Design the middle body section of a robot joint, round the brake and under the circuit board. It must lift off for brake service. Stations run rearward from the motor housing's rear face; the body is 108 across.

- Brake seat: pilot 104.43, rim at 10.5, four M2.5 threads on a 97 circle from 40°, 3 mm dowel at 180° reaching 30.5.
- Spinning armature and disc: 74 across, 20.2 to 26.5. Loose leads pass outside them.
- Shaft-end bearing 40 × 50 × 6 from 27, to be steadied, not located. Behind it an encoder ring, 49 across, stays on the shaft.
- Encoder reader at 38: 57 across, pilot 54.96 and 0.5 long, three M1.6 on a 63 circle from 90°.
- Board posts at 38: four M2 on an 80 circle from 45°.
- Five capacitors, 10 across, reach forward to 30.5 at radius 37.5: −13, 7, 27, 160, 252°.
- Phase plug 20.4 × 8.2 at radius 44.1, 90°, in a holder that stands on the seat's rim between radius 40 and 50.3 and reaches 27; thin leads at 44.3, 292°.
- Cover: bore 104.5 from 35, seat at 40, four M2.5 on a 93.6 circle from 55°, dowel at 270°.
- 1,000 yearly.

One rear wall can carry almost everything listed, so the shell is a cup with a thick bottom, from 27.5 to 38 mm. It is turned from 6061-T6, with outside, front pilot and bearing seat in one chucking, then milled and anodised.

The bearing seat is 50.2 mm, with a groove for a 1.5 mm O-ring. The ring is squeezed from 1.5 to 1.2 mm and steadies the bearing, which can still float 0.1 mm. The 49 mm encoder ring passes the same bore, so the shell lifts off over it.

A collar with a 1.2 mm wall surrounds the spinning parts, 1 mm clear of them, and keeps the leads outside. Wells of 12 mm take the capacitors, with 1.5 mm left under each.

The shell seats only on the brake seat's rim. Both outside seams stay open by 0.1 mm, so shell and cover each seat on one face only. Its long screws start in recesses at 30 mm.

The model, in CadQuery:

```python
"""Intermediate shell. Covers the brake, and is screwed down on the seat's rim; its rear wall carries the guard collar, the end bearing, the encoder's reader and the board."""

import math
import cadquery as cq

BODY_D = 108
EDGE, LEAD, SEAM_EDGE = 0.3, 0.5, 0.15  # broken edges; lead-ins of seats and pilots; edges at the body's seams
SHELL_PLAY, SEAM = 0.07, 0.1  # on diameter at the thin pilots of shell and cover; open seams, so that these seat on one face each
PITCH = {1.6: 0.35, 2: 0.4, 2.5: 0.45, 4: 0.7, 5: 0.8}
CLEAR = {1.6: 1.8, 2: 2.2, 2.5: 2.9, 4: 4.5, 5: 5.5}
DOWEL_PRESS = 2.98
DOWEL_SLIP = 3.1
END_BEARING = (40, 50, 6, 2.8, 24)  # 6708ZZ
END_FLOAT = 0.2
END_GROOVE_W = 2
END_GROOVE_D = 52.4
SPLINE_L = 14
OUTER_L = 23.4
RACE_STEP = 1
BRIM_T = 3.6
PLATE_T = 4
HOUSING_L = 22.5
TIE_PCD = 97  # the long screws into the brake seat, and the dowel
SHELL_BORE = 104.5
SEAT_FACE = 7
SEAT_L = 10.5
BRAKE_L = 13
BRAKE_GAP = 0.2
ARMATURE_T = 3
SPRING_T = 0.3
DISC_T = 3
SHIM = (40.1, 43, 0.5)  # keeps the disc off the end bearing's outer ring
SHELL_L = 35
SHELL_WALL_AT, SHELL_FACE, SHELL_RIM, SHELL_RIM_BORE = 27.5, 38, 40, 88
SHELL_ROOM_D, ENCODER_ROOM, ENCODER_ROOM_AT, SHELL_HEAD_AT, HEAD_ROOM = 101.5, 55, 34, 30, 5
GUARD_BORE, GUARD_D, GUARD_AT = 76, 78.4, 18  # a collar round armature and disc; all leads run outside it
READER_PCD = 63
READER_ANGLE = 90
COVER_PCD = 93.6
COVER_ANGLE = 55
STANDOFF_PCD = 80
BULK_AT = [(37.5, 0, angle) for angle in (-13, 7, 27, 160, 252)]  # the bus capacitors, 10 x 12.5
BULK_WELL_D, BULK_WELL_AT = 12, 29  # they hang in blind wells of the shell
LEAD_RAY = 292
LEAD_AT = 44.3
PHASE_AT = (44.1, 0, 90)
PHASE_WAY = (21.6, 9.4)
LEAD_WAY = (12, 6.6)
LEAD_WAY_AT = (LEAD_AT, 2.2, LEAD_RAY)
Z_SPLINE = PLATE_T
Z_INNER = Z_SPLINE + SPLINE_L
Z_OUTER = Z_INNER + RACE_STEP
Z_BRIM = Z_OUTER + OUTER_L
Z_HOUSING = Z_BRIM + BRIM_T
Z_SEAT = Z_HOUSING + HOUSING_L
Z_BRAKE = Z_SEAT + SEAT_FACE
Z_ARMATURE = Z_BRAKE + BRAKE_L + BRAKE_GAP  # the brake stands released; without current its armature closes the gap
Z_DISC = Z_ARMATURE + ARMATURE_T + SPRING_T
Z_SHIM = Z_DISC + DISC_T
Z_END_BEARING = Z_SHIM + SHIM[2]


def ray(along, across, angle):
    """The point that lies along a ray from the axis, and to its left."""
    c, s = math.cos(math.radians(angle)), math.sin(math.radians(angle))
    return along * c - across * s, along * s + across * c


def circle(pcd, count, start=0):
    return [ray(pcd / 2, 0, start + 360 * k / count) for k in range(count)]


SHELL_SPOTS, SHELL_DOWEL = circle(TIE_PCD, 4, 40), circle(TIE_PCD, 1, 180)
READER_SPOTS, STANDOFF_SPOTS = circle(READER_PCD, 3, READER_ANGLE), circle(STANDOFF_PCD, 4, 45)
BULK_SPOTS = [ray(*place) for place in BULK_AT]
COVER_SPOTS, COVER_DOWEL = circle(COVER_PCD, 4, COVER_ANGLE), circle(COVER_PCD, 1, 270)
DOWEL_SUNK = 3
COVER_THREAD = 6
M2_THREAD = 4.8
READER_THREAD = 5.2


def outline(corners):
    """The points (radius, z) of a half section, with its chamfers."""
    plain, points = [cq.Vector(c[0] / 2, c[1]) for c in corners], []
    for k, corner in enumerate(corners):
        sides = (plain[k - 1], plain[(k + 1) % len(plain)]) if len(corner) > 2 else ()
        points += [plain[k] + (side - plain[k]).normalized() * corner[2] for side in sides] or [plain[k]]
    return [(p.x, p.y) for p in points]


def section(corners):
    return cq.Workplane("XZ").polyline(outline(corners)).close()


def ring(bore, d, z0, z1):
    return section([(bore, z0), (d, z0), (d, z1), (bore, z1)]).revolve()


def drill(body, spots, d, z0, z1):
    holes = cq.Workplane("XY", origin=(0, 0, min(z0, z1))).pushPoints(spots).circle(d / 2).extrude(abs(z1 - z0))
    return body.cut(holes)


def tap_blind(body, spots, d, z, depth):
    """A thread from z, with three pitches of core hole beyond it."""
    body = drill(body, spots, d, z, z + depth)
    return drill(body, spots, d - PITCH[d], z, z + depth + math.copysign(3 * PITCH[d], depth))


def way_slot(place, size):
    """A slot across a ray, for a plug and its leads."""
    return (
        cq.Workplane("XY", origin=(0, 0, SHELL_WALL_AT))
        .pushPoints([ray(*place)])
        .slot2D(*size, angle=place[2] + 90)
        .extrude(SHELL_RIM)
    )


SHELL_PILOT_D = SHELL_BORE - SHELL_PLAY
END_SEAT_D, END_GROOVE_AT = END_BEARING[1] + END_FLOAT, Z_END_BEARING + (END_BEARING[2] - END_GROOVE_W) / 2 - Z_SEAT
SHELL = [
    (SHELL_BORE, SEAM, EDGE), (BODY_D, SEAM, SEAM_EDGE), (BODY_D, SHELL_L - SEAM, SEAM_EDGE), (SHELL_PILOT_D, SHELL_L - SEAM), (SHELL_PILOT_D, SHELL_RIM, LEAD),
    (SHELL_RIM_BORE, SHELL_RIM, EDGE), (SHELL_RIM_BORE, SHELL_FACE), (ENCODER_ROOM, SHELL_FACE, EDGE), (ENCODER_ROOM, ENCODER_ROOM_AT),
    (END_SEAT_D, ENCODER_ROOM_AT), (END_SEAT_D, SHELL_WALL_AT, LEAD), (GUARD_BORE, SHELL_WALL_AT), (GUARD_BORE, GUARD_AT, EDGE),
    (SHELL_ROOM_D, GUARD_AT), (SHELL_ROOM_D, SEAT_L), (SHELL_BORE, SEAT_L),
]

shell = section(SHELL).revolve()
shell = shell.cut(ring(GUARD_D, SHELL_ROOM_D, GUARD_AT, SHELL_WALL_AT))  # gallery for the leads
shell = shell.cut(ring(END_BEARING[1], END_GROOVE_D, END_GROOVE_AT, END_GROOVE_AT + END_GROOVE_W))
for place, size in ((PHASE_AT, PHASE_WAY), (LEAD_WAY_AT, LEAD_WAY)):
    shell = shell.cut(way_slot(place, size))
shell = drill(shell, BULK_SPOTS, BULK_WELL_D, BULK_WELL_AT, SHELL_FACE)
shell = drill(shell, SHELL_SPOTS, CLEAR[2.5], SHELL_WALL_AT, SHELL_RIM)
shell = drill(shell, SHELL_SPOTS, HEAD_ROOM, SHELL_HEAD_AT, SHELL_RIM)
shell = drill(shell, SHELL_DOWEL, DOWEL_SLIP, SHELL_WALL_AT, SHELL_RIM)
shell = tap_blind(shell, READER_SPOTS, 1.6, SHELL_FACE, -READER_THREAD)
shell = tap_blind(shell, STANDOFF_SPOTS, 2, SHELL_FACE, -M2_THREAD)
shell = tap_blind(shell, COVER_SPOTS, 2.5, SHELL_RIM, -COVER_THREAD)
shell = drill(shell, COVER_DOWEL, DOWEL_PRESS, SHELL_RIM, SHELL_RIM - DOWEL_SUNK - LEAD)

result = shell
```
